- Front end of a robot's forearm; it holds the tilting hand and the hand's drive. 1,000 a year.
- Datum: wrist centre; x towards the tool, z along the tilt axis.
- Arm tube at x −512.5: 170 mm spigot, twelve M12 on a 204 circle, 8 mm dowel.
- Tilt gearbox, case seated at z 124: 186 spigot, sixteen M8 on a 203 circle.
- Support bearing, 80 × 110 × 16, from z −118 to −102.
- The hand turns ±120° between them; its back sweeps radius 156, z ±95.
- Motor, 120 square and 215 long, hangs along −z from a 178 mm disc at x −256, z 124; four M8 on a 154 circle.
- Idler gear's 20 mm pin at x −141, shoulder at z 146, one M8.
- Gears run in oil above z 124; cables come from the tube and cross the tilt axis below. Bolted covers close both sides.
- Load: 235 kg, 500 mm from the centre; 3.3 kNm peak about z.

Both tilt bearings must stay in line under load, so the two cheeks, the motor bay and the tube flange are one casting. Ductile iron takes the shape from sand with cores for the bay, the cheeks' bores and the gap between them.

The motor lies across the bay between flange and fork, so the hand swings free in front of it. The upper cheek is a pocket with its floor at z 124 and its rim at 150, closed by twelve M6: that is the oil room. Apart from two plugged oil holes, the threads in its floor are blind, so oil can't follow them down to the motor. The lower cheek is a dry pocket for the moving cables, with eight M6 on its rim.

At the tube face the load bends the joint by 2,305 N × 1.01 m = 2.3 kNm. Twelve M12 at about 72 kN resist twist with 12 × 72 × 0.15 × 0.102 = 13 kNm.

A 44 mm bore in the neck takes a split bush round the cables.

The part in CadQuery (millimetres):

```python
"""Wrist housing."""

import math
import cadquery as cq

O, X, Y, Z = cq.Vector(0, 0, 0), cq.Vector(1, 0, 0), cq.Vector(0, 1, 0), cq.Vector(0, 0, 1)
FOREARM = 1142.5
DRAFT, STOCK, LEAD_IN = 1.5, 3, 0.8
PITCH = {6: 1, 8: 1.25, 12: 1.75}
PLUG_M = 12
PLUG_PITCH = 1.5
PLUG_FACE_D = 20

REDUCER_5_BODY_D, REDUCER_5_FLANGE_D = 186, 220
REDUCER_5_CIRCLE, REDUCER_5_SCREWS, REDUCER_5_M = 203, 16, 8
RING_GRIP = 0.04  # by which the seat of an outer ring is bored small
TUBE_FRONT = 630
WRIST_PILOT = 170
WRIST_CIRCLE = 204

PINION_5_R, IDLER_R, WHEEL_5_R = 2 * 30 / 2, 2 * 85 / 2, 2 * 56 / 2  # module * teeth / 2
IDLER_BEARING = (20, 42, 12)
TILT_BEARING = (80, 110, 16)
WRIST_FACE = TUBE_FRONT - FOREARM
FORK_R, FORK_GAP, FORK_RIMS, FORK_FLOORS = 122, (-98, 110), (-135, 150), (-112, 124)
IDLER_BOSS = 146
IDLER_X = -(WHEEL_5_R + IDLER_R)
MOTOR_5_X = IDLER_X - IDLER_R - PINION_5_R
TILT_BEARING_Z, WRIST_NECK, CABLE_BUSH_D = -118, WRIST_FACE + 14, 44


def every(count, start=0.0):
    return [start + 360 * k / count for k in range(count)]


def across(x):
    """The plane at x; its sketch axes are y and z."""
    return cq.Workplane("YZ", origin=(x, 0, 0))


def level(z, way=1):
    """The plane at z, facing up (1) or down (-1)."""
    return cq.Workplane(cq.Plane((0, 0, z), (1, 0, 0), (0, 0, way)))


def polar(r, angle):
    return r * math.cos(math.radians(angle)), r * math.sin(math.radians(angle))


def ring(centre, axis, d, angles):
    """Spots on a circle about X or Z."""
    u, v = (Y, Z) if axis == X else (X, Y)
    return [centre + u * a + v * b for a, b in (polar(d / 2, angle) for angle in angles)]


def mirrored(half):
    """A whole outline from its half on the plus side of the second axis."""
    return [*half, *[(u, -v, *r) for u, v, *r in half[::-1] if v]]


def outline(plane, corners):
    """A closed wire through corners (u, v) or (u, v, radius)."""
    stops = []
    for k, (u, v, *r) in enumerate(corners):
        if not r:
            stops.append([(u, v)])
            continue
        corner = cq.Vector(u, v)
        back = (cq.Vector(*corners[k - 1][:2]) - corner).normalized()
        ahead = (cq.Vector(*corners[(k + 1) % len(corners)][:2]) - corner).normalized()
        half = back.getAngle(ahead) / 2
        reach = r[0] / math.tan(half)
        middle = (back + ahead).normalized() * (r[0] / math.sin(half) - r[0])
        stops.append([(corner + step).toTuple()[:2] for step in (back * reach, middle, ahead * reach)])
    drawing = plane.moveTo(*stops[0][-1])
    for stop in [*stops[1:], stops[0]]:
        drawing = drawing.lineTo(*stop[0])
        if len(stop) > 1:
            drawing = drawing.threePointArc(stop[1], stop[2])
    return drawing.close()


def belt_ways(circles):
    """The angle at which a belt leaves each circle."""
    return [math.degrees(math.atan2(b[1] - a[1], b[0] - a[0]) - math.acos((a[2] - b[2]) / math.dist(a[:2], b[:2])))
            for a, b in zip(circles, [*circles[1:], circles[0]])]


def belt(plane, *circles):
    """The wire of a belt that runs anticlockwise round circles (u, v, radius)."""
    ways = belt_ways(circles)

    def on(c, angle):
        a, b = polar(c[2], angle)
        return c[0] + a, c[1] + b

    drawing = plane.moveTo(*on(circles[0], ways[-1]))
    for k, c in enumerate(circles):
        middle = ways[k - 1] + (ways[k] - ways[k - 1]) % 360 / 2
        drawing = drawing.threePointArc(on(c, middle), on(c, ways[k])).lineTo(*on(circles[(k + 1) % len(circles)], ways[k]))
    return drawing.close()


def oblong(u0, u1, v0, v1, r):
    return [(u0, v0, r), (u1, v0, r), (u1, v1, r), (u0, v1, r)]


def together(*features):
    """The bodies of several features on one workplane."""
    return cq.Workplane().newObject([body for feature in features for body in feature.vals()])


def turned(profile, way, spots):
    """A body of revolution at each spot, from corners (radius, length) or (radius, length, fillet)."""
    x_dir = Y if abs(way.x) > 0.1 else X
    return together(*[
        outline(cq.Workplane(cq.Plane(spot, x_dir, x_dir.cross(way))), profile).revolve(360, (0, 0, 0), (0, 1, 0))
        for spot in spots])


def boss(way, spots, d, depth):
    """Cast bosses whose tops are at the spots."""
    return turned([(0, -depth), (d / 2 + depth * 0.12, -depth), (d / 2, 0, 2), (0, 0)], way, spots)


def smooth(rows, count):
    """Rows at even steps, on curves that pass through the given ones and never overshoot them."""
    steps = [math.hypot(b[0] - a[0], max(abs(v - u) for u, v in zip(a[1:5], b[1:5]))) for a, b in zip(rows, rows[1:])]
    rates = [[(v - u) / h for u, v in zip(a, b)] for a, b, h in zip(rows, rows[1:], steps)]
    slopes = [rates[0], *([2 * p * q / (p + q) if p * q > 0 else 0 for p, q in zip(a, b)] for a, b in zip(rates, rates[1:])), rates[-1]]
    out = []
    for i in range(count):
        s, k = i * sum(steps) / (count - 1), 0
        while k < len(steps) - 1 and s > steps[k]:
            s, k = s - steps[k], k + 1
        t, h = s / steps[k], steps[k]
        out.append([(1 + 2 * t) * (1 - t) ** 2 * a + t * (1 - t) ** 2 * h * p + t * t * (3 - 2 * t) * b + t * t * (t - 1) * h * q
                    for a, b, p, q in zip(rows[k], rows[k + 1], slopes[k], slopes[k + 1])])
    return out


def oval(x, half, z0, z1, n):
    """A section across x, drafted from z = 0. n: 2 is an ellipse, 5 nearly square."""
    edges = []
    for high in (z1, z0):
        lean = math.tan(math.radians(2 * DRAFT)) * abs(high)
        turns = [k * math.pi / 400 for k in range(401)]
        rise = [abs(math.sin(t)) ** (2 / n) if 0 < k < 400 else 0 for k, t in enumerate(turns)]
        fine = [cq.Vector(x, (half - lean * r) * math.copysign(abs(math.cos(t)) ** (2 / n), math.cos(t)), high * r)
                for t, r in zip(turns, rise)]
        run = [0]
        for a, b in zip(fine, fine[1:]):
            run.append(run[-1] + (b - a).Length)
        points = [fine[0]]
        for k in range(1, 12):
            s = run[-1] * k / 12
            i = max(j for j, length in enumerate(run) if length <= s)
            points.append(fine[i] + (fine[i + 1] - fine[i]) * ((s - run[i]) / (run[i + 1] - run[i])))
        points.append(fine[-1])
        ways = [cq.Vector(0, -lean, way * high).normalized() * (run[-1] / 12) for way in (1, -1)]
        edges.append(cq.Edge.makeSpline(points, tangents=ways, parameters=list(range(13)), scale=False))
    return cq.Wire.assembleEdges(edges)


def land(way, spots, d, height=STOCK + 3):
    """A round face."""
    return turned([(0, 0), (d / 2, 0), (d / 2, height), (0, height)], way, spots)


def skim(z, way, x0, x1, d):
    """The face that a cutter of d leaves along its paths over a rim."""
    return together(*[
        level(z, way).moveTo((x0 + x1) / 2, y).slot2D(x1 - x0 + d, d).extrude(STOCK + 3)
        for y in (-105, -35, 35, 105)])


def seat(way, spots, d, depth):
    """A fitting bore with a lead-in."""
    r = d / 2
    return turned([(0, -depth), (r, -depth), (r, -LEAD_IN), (r + LEAD_IN, 0), (0, 0)], way, spots)


def drilled(way, spots, d, depth):
    return turned([(0, -depth), (d / 2, -depth), (d / 2, 2 * STOCK), (0, 2 * STOCK)], way, spots)


def witness(way, spot):
    """A zero mark. The two of an axis stand in line when its turn count is set"""
    return drilled(way, [spot], 3, 1.5)


def reamed(way, spots, d, depth):
    r = d / 2
    return turned([(0, -depth - 0.6 * (r - 0.1)), (r, -depth), (r, 2 * STOCK), (0, 2 * STOCK)], way, spots)


def tapped(way, spots, m, depth, pitch=None, run_out=None):
    pitch = pitch or PITCH[m]
    core, hole = round(m - pitch + 0.01, 1), depth + (run_out or 3 * pitch)
    return turned([(0, -hole), (core / 2, -hole), (core / 2, -depth), (m / 2, -depth), (m / 2, 2 * STOCK), (0, 2 * STOCK)], way, spots)


def blind(way, spots, m, depth):
    """A thread in the wall of an oil room: its drill stops short."""
    return tapped(way, spots, m, depth, run_out=1.6 * PITCH[m])


MOTOR_5 = cq.Vector(MOTOR_5_X, 0, FORK_FLOORS[1])
WRIST_ROWS = [(WRIST_FACE - STOCK, 115, -114, 114, 2), (-470, 116, -116, 118, 2.1), (-410, 118, -124, 130, 2.7), (-350, 117, -129, 141, 3.6),
              (-300, 111, -129, 143, 4.4), (MOTOR_5_X, 101, -129, 143, 4.6)]
WRIST_CLAMPS = [cq.Vector(x, y, FORK_FLOORS[0] + 1) for x, y in ((-150, 0), (-270, -20), (-270, 20))]  # for the leads of the motor inside the hand, and for their two plugs
MOTOR_PLATE_D = 178
MOTOR_PLATE_SPOTS = ring(O, Z, 154, (72, 108, 252, 288))
WINDOW_Y, IDLER_PILOT = 78, 12


def gear_cheek(plane, inset=0.0):
    return belt(plane, (0, 0, FORK_R - inset), (MOTOR_5_X, 0, 108 - inset))


def cable_cheek(plane, inset=0.0):
    return belt(plane, (0, 0, FORK_R - inset), (-250, 48, 64 - inset), (-385, 0, 62 - inset), (-250, -48, 64 - inset))


LID_LUG_D = 20
GEAR_LID_SPOTS = [cq.Vector(x, s * y, FORK_RIMS[1]) for x, y in ((108, 57), (32, 118), (-75, 119), (-185, 113), (-285, 105), (-356, 43)) for s in (1, -1)]
CABLE_LID_SPOTS = [cq.Vector(x, s * y, FORK_RIMS[0]) for x, y in ((98, 56), (-10, 112), (-250, 102), (-412, 45)) for s in (1, -1)]


def motor_way(notch):
    """The opening that a wrist motor passes, with its sockets on the first axis."""
    return mirrored([(notch, 24, 5), (63, 24), (63, 63, 27), (-63, 63, 27)])


def wrist_housing_skin():
    body = cq.Workplane(obj=cq.Solid.makeLoft([oval(*row) for row in smooth(WRIST_ROWS, 12)]))
    body = (
        body
        .union(outline(level(FORK_GAP[0] - 5), mirrored([(-160, 99, 84), (-290, 99)])).extrude(FORK_GAP[1] - FORK_GAP[0] + 10))
        .union(gear_cheek(level(FORK_GAP[1] + 10, -1)).extrude(10, taper=DRAFT).faces("<Z").edges().fillet(7))
        .union(gear_cheek(level(FORK_GAP[1] + 10)).extrude(FORK_RIMS[1] + STOCK - FORK_GAP[1] - 10, taper=DRAFT))
        .union(cable_cheek(level(FORK_GAP[0] - 10)).extrude(10, taper=DRAFT).faces(">Z").edges().fillet(7))
        .union(cable_cheek(level(FORK_GAP[0] - 10, -1)).extrude(FORK_GAP[0] - 10 - FORK_RIMS[0] + STOCK, taper=DRAFT))
    )
    # calibration pads
    for z in (FORK_RIMS[0] + 3, FORK_RIMS[1] - 29):
        body = body.union(outline(level(z), oblong(FORK_R - 14, FORK_R + 0.5, -38, 38, 3)).extrude(26))
    body = body.union(turned([(0, -27), (LID_LUG_D / 2 + 1, -27, 4), (LID_LUG_D / 2, STOCK), (0, STOCK)], Z, GEAR_LID_SPOTS))
    # pad on the neck
    body = body.union(outline(level(114), oblong(-442, -392, -30, 30, 8)).extrude(25, taper=4).faces(">Z").edges().fillet(3))
    # Gear pocket and cable pocket
    body = (
        body
        .cut(gear_cheek(level(FORK_RIMS[1] + 5, -1), 15).extrude(FORK_RIMS[1] - FORK_FLOORS[1] + 2, taper=2).faces("<Z").edges().fillet(2))
        .cut(cable_cheek(level(FORK_RIMS[0] - 5), 17).extrude(FORK_FLOORS[0] - FORK_RIMS[0] + 5, taper=3).faces(">Z").edges().fillet(4))
    )
    return (
        body
        .union(boss(Z, [cq.Vector(IDLER_X, 0, IDLER_BOSS + STOCK)], 40, 26))
        .union(boss(-Z, [Z * (TILT_BEARING_Z - STOCK)], 134, 12))
        .union(boss(-Z, [Z * (FORK_GAP[1] - 6)], 224, 8))
    )


def wrist_housing_room():
    """The bay of motor 5, with its two windows and the cable's ways."""
    rows = [(x, half - 11, z0 + 22, min(z1 - 13, 111), n) for x, half, z0, z1, n in smooth(WRIST_ROWS, 9)[1:]]
    motor_plane = cq.Workplane(cq.Plane((MOTOR_5_X, 0, 80), (-1, 0, 0), (0, 0, 1)))
    room = (
        cq.Workplane(obj=cq.Solid.makeLoft([oval(*row) for row in rows]))
        .union(outline(level(FORK_GAP[0]), mirrored([(-170, 88, 70), (-300, 88, 20)])).extrude(FORK_GAP[1] - FORK_GAP[0] - 2))
        .cut(boss(-Z, [spot + cq.Vector(MOTOR_5_X, 0, 102) for spot in MOTOR_PLATE_SPOTS], 18, 12))
        .cut(boss(X, [X * (WRIST_NECK + 16)], 66, 16))
        .cut(boss(Z, [cq.Vector(spot.x, spot.y, FORK_GAP[0] - 1) for spot in WRIST_CLAMPS[1:]], 24, 12))
        .union(across(WRIST_FACE - 40).circle(CABLE_BUSH_D / 2 - STOCK).extrude(-460 - WRIST_FACE + 40))
        .union(outline(motor_plane, motor_way(80)).extrude(80))
        .union(outline(level(-80, -1), oblong(-422, -335, -34, 34, 30)).extrude(65))
    )
    for s in (1, -1):
        room = room.union(outline(across(-240), oblong(s * WINDOW_Y - 25, s * WINDOW_Y + 25, -28, 46, 8)).extrude(100))
    return room


def wrist_cores():
    """The cored openings of both cheeks, and the relief in the flange."""
    return together(
        level(FORK_GAP[1] - 10).circle(REDUCER_5_BODY_D / 2 - STOCK).extrude(160 - FORK_GAP[1] + 10),
        level(-150).circle(50).extrude(FORK_GAP[0] + 10 + 150),
        across(WRIST_FACE - 30).circle(75).extrude(WRIST_NECK - WRIST_FACE + 30),
    )


WRIST_PLUGS = [cq.Vector(-128, y, FORK_GAP[1] + 2) for y in (-66, 66)]


def wrist_faces():
    """The machined faces."""
    return together(
        # plug faces
        land(-Z, WRIST_PLUGS, PLUG_FACE_D, 16),
        # gear cheek rim
        skim(FORK_RIMS[1], 1, -410, 170, 80),
        # reducer 5 face
        land(Z, [Z * FORK_FLOORS[1]], REDUCER_5_FLANGE_D + 2, FORK_RIMS[1] - FORK_FLOORS[1] + 1),
        # idler boss
        land(Z, [cq.Vector(IDLER_X, 0, IDLER_BOSS)], 46),
        # cable cheek rim
        skim(FORK_RIMS[0], -1, -455, 165, 80),
        # bearing boss
        land(-Z, [Z * TILT_BEARING_Z], 140),
        # clamp seats
        land(-Z, WRIST_CLAMPS, 20),
        # tube face
        land(-X, [X * WRIST_FACE], 240),
    )


def wrist_holes():
    """The machined bores, holes and threads."""
    return together(
        # oil plugs
        tapped(-Z, WRIST_PLUGS, PLUG_M, 19, pitch=PLUG_PITCH),
        # key holes for the plugs
        drilled(-Z, [cq.Vector(s.x, s.y, FORK_FLOORS[1 - 1] if False else FORK_FLOORS[0]) for s in WRIST_PLUGS], PLUG_FACE_D + 1, 16),
        # vents
        drilled(-X, [cq.Vector(WRIST_FACE + 14, y, z) for y in (-60, 60) for z in (-16, 16)], 6.8, 40),
        # reducer 5 pilot
        seat(Z, [Z * FORK_FLOORS[1]], REDUCER_5_BODY_D, 21),
        # motor plate
        seat(Z, [MOTOR_5 + Z * STOCK], MOTOR_PLATE_D, STOCK),
        # idler stud
        seat(Z, [cq.Vector(IDLER_X, 0, IDLER_BOSS)], IDLER_BEARING[0], IDLER_PILOT),
        # support bearing
        seat(-Z, [Z * TILT_BEARING_Z], TILT_BEARING[1] - RING_GRIP, TILT_BEARING[2] + 0.5),
        # tube pilot
        seat(-X, [X * WRIST_FACE], WRIST_PILOT, 5),
        # cable bush
        seat(-X, [X * WRIST_NECK], CABLE_BUSH_D, 17),
        # reducer 5 screws
        blind(Z, ring(Z * FORK_FLOORS[1], Z, REDUCER_5_CIRCLE, every(REDUCER_5_SCREWS, 180 / REDUCER_5_SCREWS)), REDUCER_5_M, 13),
        # idler screw
        blind(Z, [cq.Vector(IDLER_X, 0, IDLER_BOSS - IDLER_PILOT)], 8, 15),
        # motor plate screws
        blind(Z, [MOTOR_5 + spot for spot in MOTOR_PLATE_SPOTS], 8, 13),
        # lid screws
        tapped(Z, GEAR_LID_SPOTS, 6, 12),
        tapped(-Z, CABLE_LID_SPOTS, 6, 12),
        # cable clamps
        tapped(-Z, WRIST_CLAMPS, 8, 17),
        witness(X, cq.Vector(FORK_R + 0.5, 0, FORK_FLOORS[0])),
        # tube screws and dowel
        tapped(-X, ring(X * WRIST_FACE, X, WRIST_CIRCLE, every(12, 15)), 12, 21),
        reamed(-X, ring(X * WRIST_FACE, X, WRIST_CIRCLE, [0]), 8, 12),
    )


result = (
    wrist_housing_skin()
    .cut(wrist_housing_room())
    .cut(wrist_cores())
    .cut(wrist_faces())
    .cut(wrist_holes())
)
```
